The robot's chest carries a small screen that should vanish when it is dark and look like a polished badge. We need the cover in front of it.
- The display measures 78 x 120 mm, stands upright and is bonded to the middle of the cover's back.
- The chest's front is flat there and about 180 mm high. It is 170 mm wide at the lower end and 200 mm at the upper end, of which its rounded edges take 12 mm on each side at the lower end and 34 mm at the upper end.
- The printed chest shell will be recessed to the cover's outline, with an opening 1 mm larger than the display on every side. The cover is glued to the ledge that remains.
- Guests touch it, and it is wiped daily.
- Production is 60 a year, without moulds.

A half-mirrored sheet does both jobs: it reflects while the display is dark, and lets the picture through when it is lit. I choose acrylic, which a laser cuts to any outline and which doesn't shatter like glass when a guest knocks it. Its thin mirror coat must face the display, or the daily wiping wears it off. The front is wiped with a soft cloth and soapy water, because alcohol crazes acrylic, above all at laser-cut edges.

The outline tapers like the chest, from 120 mm at the top to 90 mm at the bottom, and is 159 mm high. The tightest place is beside the display's lower corners. There the cover is still nearly 46 mm wide from its middle, and the shell's opening reaches 40 mm, so a glue ledge of more than 5 mm remains. Above and below, the ledge is over 18 mm.

The corners have a radius of 14 mm, so there is no sharp point to chip. At 2 mm the sheet is stiff enough, because the ledge supports it all round and the display backs its middle. It has no holes.

CAD program (OpenSCAD, mm):

```openscad
// Chest panel. Half-mirrored: the display shines through it.

$fn = 96;

top = 120;      // top width
low = 90;       // bottom width
z1 = 1355;      // height of the top edge above the floor
z0 = 1196;      // height of the bottom edge above the floor
r = 14;         // corner
thickness = 2;

module panel_outline() {
    up = (z1 - z0) / 2 - r;
    hull()
        for (p = [[-low / 2 + r, -up], [low / 2 - r, -up], [top / 2 - r, up], [-top / 2 + r, up]])
            translate(p) circle(r);
}

module panel() {
    linear_extrude(thickness) panel_outline();
}

panel();
```
